A servo motor turns a robot's tool axis through a first pair of spur gears; this is the small one, on the motor's shaft. Measured from the shaft's shoulder, the shaft is Ø19 and 36 mm long, with a 6 mm wide key from 7 to 32 mm. The wheel has 40 teeth of module 1.5, its axis is 51 mm away and its teeth lie between 22 and 34 mm. The housing leaves a room of Ø52 round the shaft, 46 mm deep, but from 38 mm on another axis's wheel, Ø93, turns across it. Peak torque is 7 N·m in either direction at up to about 3,100 rpm, in grease, and the motor must come out together with the gear. Make 300 a year.

With 51 mm between centres, 2 × 51 / 1.5 − 40 gives 28 teeth and a tip of Ø45, which clears the Ø52 room. The tooth force is small, 7 / 0.021 = 333 N, but the gear reverses all day. It is therefore 16MnCr5, turned, broached, hobbed and case hardened, with its bore ground.

The teeth run from 21 to 35 mm, 1 mm past the wheel at each end, so small errors in depth don't narrow the contact. That end stays 3 mm clear of the other axis's wheel. Behind them a Ø34 hub reaches back to the shaft's shoulder. It is smaller than the tooth root of Ø38.25, so the hob runs out freely.

The key carries the torque. Spur teeth give no thrust, so one M6 set screw in the hub, opposite the keyway, is enough to hold the pinion endways.

The model, in CadQuery:

```python
"""A6 pinion."""

import math
import cadquery as cq

LEAD = 0.5  # lead-in chamfer
BACKLASH = 0.05  # of a mesh, in modules; each of its gears gives half

MOTOR_X = -72
WRIST_MODULE = 1.5
A6_TEETH = (40, 28)
A6_GEAR_X = -98
SPUR_W = 12
SHAFT = 19
KEY_W, KEY_HUB = 6, 2.8  # DIN 6885: width, depth in the hub
SHOULDER = 4
SET_SCREW_Z = 11


def half_tooth(module, teeth, radius, backlash):
    """Half the angle that an involute tooth of 20 degrees fills at a radius."""
    pitch, pressure = module * teeth / 2, math.radians(20)
    there = math.acos(min(1, pitch * math.cos(pressure) / radius))
    return (math.pi * module - backlash) / (4 * pitch) + math.tan(pressure) - pressure - math.tan(there) + there


def place(r, a):
    return (r * math.cos(a), r * math.sin(a))


def gap(module, teeth, backlash, z0, z1):
    """One gap between teeth, on +x."""
    pitch = module * teeth / 2
    root, out = pitch - 1.25 * module, pitch + 1.2 * module
    start = max(root + 0.25 * module, pitch * math.cos(math.radians(20)))
    radii = [start, (start + pitch) / 2, pitch, (pitch + out) / 2, out]
    wide = [math.pi / teeth - half_tooth(module, teeth, r, backlash) for r in radii]
    left, right = ([place(r, side * a) for r, a in zip(radii, wide)] for side in (1, -1))
    return (
        cq.Workplane("XY", origin=(0, 0, z0))
        .moveTo(*left[0])
        .spline(left[1:], includeCurrent=True)
        .lineTo(*place(out + module, wide[-1]))
        .lineTo(*place(out + module, -wide[-1]))
        .lineTo(*right[-1])
        .spline(right[-2::-1], includeCurrent=True)
        .lineTo(*place(root, -0.7 * wide[0]))
        .lineTo(*place(root, 0.7 * wide[0]))
        .close()
        .extrude(z1 - z0)
    )


def tip(module, teeth):
    return module * (teeth + 2) / 2


def pinion(module, teeth, z0, z1, hub, screw):
    """A pinion that is keyed on a motor's shaft; z = 0 is the shaft's shoulder."""
    rim = (
        cq.Workplane("XY", origin=(0, 0, z0))
        .circle(tip(module, teeth))
        .extrude(z1 - z0)
        .edges("%CIRCLE")
        .chamfer(LEAD)
    )
    body = (
        cq.Workplane("XY")
        .circle(hub / 2)
        .extrude(z0)
        .faces("<Z")
        .edges()
        .chamfer(LEAD)
        .union(rim)
        .cut(cq.Workplane("XY").circle(SHAFT / 2).extrude(z1))
        .edges(cq.selectors.RadiusNthSelector(0))
        .chamfer(LEAD)
    )

    # set screw
    depth = hub / 2 - SHAFT / 2 + 1
    set_screw = (
        cq.Workplane("YZ", origin=(-hub / 2 - 0.5, 0, SET_SCREW_Z))
        .circle(screw / 2)
        .extrude(depth + 1.5)
    )

    # keyway through the bore, on its +x side
    keyway = cq.Workplane("XY").box(SHAFT / 2 + KEY_HUB, KEY_W, z1, centered=(False, True, False))

    # spur teeth about z, one of them on +x
    cutter = gap(module, teeth, round(BACKLASH * module, 3), z0, z1).val()
    gaps = (
        cq.Workplane("XY")
        .polarArray(0, 180 / teeth, 360, teeth)
        .eachpoint(lambda loc: cutter.moved(loc))
    )

    return body.cut(set_screw).cut(keyway).cut(gaps)


def pinion_length(gear_x):
    return MOTOR_X - SHOULDER - gear_x + SPUR_W + 1


end = pinion_length(A6_GEAR_X)

result = pinion(WRIST_MODULE, A6_TEETH[1], end - SPUR_W - 2, end, 34, 6)
```
